Screw cap for the filler neck of a 10 L crop-spray tank on a drone. Zero is the neck's rim, z up.

Neck: male thread 96 x 3 mm from z = -13 to 0. The tank's shoulder lies at z = -22 and the cap must stay clear of it.

Seal: a rubber ring, 93.9 mm outside, 81 inside and 2 mm thick, squeezed by 0.3 mm on the rim. It must stay in the cap when the cap is off.

Breather: a bought valve that snaps into an 8 mm hole through a wall 4 mm thick, at the centre.

The operator wears wet rubber gloves and opens the cap at every refill. It meets pesticides, rinsing water and sun. Production is 400 a year.

Crop chemicals and a snap-in valve suit PP, and the lobed shape suits injection moulding. Sun makes plain PP brittle, so the grade must be black and UV-stabilised. At 400 a year an unscrewing core isn't worth building, so the thread is cut on a lathe after moulding.

The cap has two walls. An inner ring, 102 mm outside, carries the thread. Round it stands a 2.5 mm skirt of 118 mm with 12 shallow lobes, which wet gloves can turn. Keeping the two apart avoids one thick wall that would sink. The skirt ends at z = -14.8, 7 mm above the tank's shoulder.

The seal's seat is 93.1 mm across and 2 mm deep, so the 93.9 mm ring is held by its own squeeze. Below it a 96.4 mm relief gives the threading tool room to run out.

The top is 2.5 mm thick. A 24 mm boss adds 1.5 mm at the centre, which makes the 4 mm that the breather snaps into.

The model, in CadQuery:

```python
"""Filler cap. Here z = 0 is the underside of its top, where the seal lies: 1.7 above the neck's rim."""

import math
import cadquery as cq

NECK_M = 96
NECK_PITCH = 3
NECK_H = 22
NECK_BORE = 80
NECK_THREAD = (9, NECK_H)
LID_D, LID_H, LID_WALL, LID_LOBES, LID_SCALLOP, LID_BOSS, LID_VENT = 118, 19, 2.5, 12, 2, 24, 8
SEAL_T, SEAL_SQUEEZE = 2, 0.3


def lid_outline(inset, z):
    """The scalloped grip."""
    reach = LID_D / 2 - inset - LID_SCALLOP / 2
    turns = [2 * math.pi * k / (4 * LID_LOBES) for k in range(4 * LID_LOBES)]
    points = [(r * math.cos(a), r * math.sin(a)) for a in turns for r in [reach + LID_SCALLOP / 2 * math.cos(LID_LOBES * a)]]
    return cq.Workplane("XY", origin=(0, 0, z)).spline(points, periodic=True).wire().val()


LID_SKIRT = LID_WALL - LID_H
LID_THREAD = NECK_THREAD[0] - NECK_H - SEAL_T + SEAL_SQUEEZE
LID_MINOR, LID_RING, LID_RELIEF = NECK_M - 0.9 * NECK_PITCH, NECK_M + 6, -SEAL_T - 1.5 * NECK_PITCH  # the thread is cut after moulding
LID_BORE = [(NECK_M / 2, LID_THREAD), (NECK_M / 2, LID_RELIEF), (NECK_M / 2 + 0.2, LID_RELIEF), (NECK_M / 2 + 0.2, -SEAL_T), (LID_MINOR / 2 - 0.1, -SEAL_T), (LID_MINOR / 2 - 0.1, 0)]

top = cq.Workplane("XY", origin=(0, 0, LID_WALL))
rim = top.circle(NECK_BORE / 2 + 5).circle(NECK_BORE / 2 + 2).extrude(1)
ribs = (
    top.polarArray((LID_BOSS + NECK_BORE) / 4 + 1, 0, 360, 3)
    .rect((NECK_BORE - LID_BOSS) / 2 + 4, 5)
    .extrude(1)
)
boss = cq.Solid.makeCone(LID_BOSS / 2, LID_BOSS / 2 - 1, 1.5, cq.Vector(0, 0, LID_WALL))
form = (
    cq.Workplane(obj=cq.Solid.makeLoft([lid_outline(0, LID_SKIRT), lid_outline(0.6, LID_WALL - 1.5), lid_outline(2.1, LID_WALL)], True))
    .union(boss)
    .union(rim)
    .union(ribs)
)

ring = (
    cq.Workplane("XZ")
    .polyline([(LID_RING / 2 - 0.3, LID_THREAD), (LID_RING / 2, 0), *reversed(LID_BORE)])
    .close()
    .revolve(360, (0, 0, 0), (0, 1, 0))
)
vent = cq.Solid.makeCone((LID_VENT + 0.1) / 2, LID_VENT / 2, LID_WALL + 1.5)
room = (
    cq.Workplane(obj=cq.Solid.makeLoft([lid_outline(LID_WALL, LID_SKIRT - 1), lid_outline(LID_WALL + 0.6, 0)], True))
    .cut(ring)
    .union(vent)
)

result = form.cut(room)
```
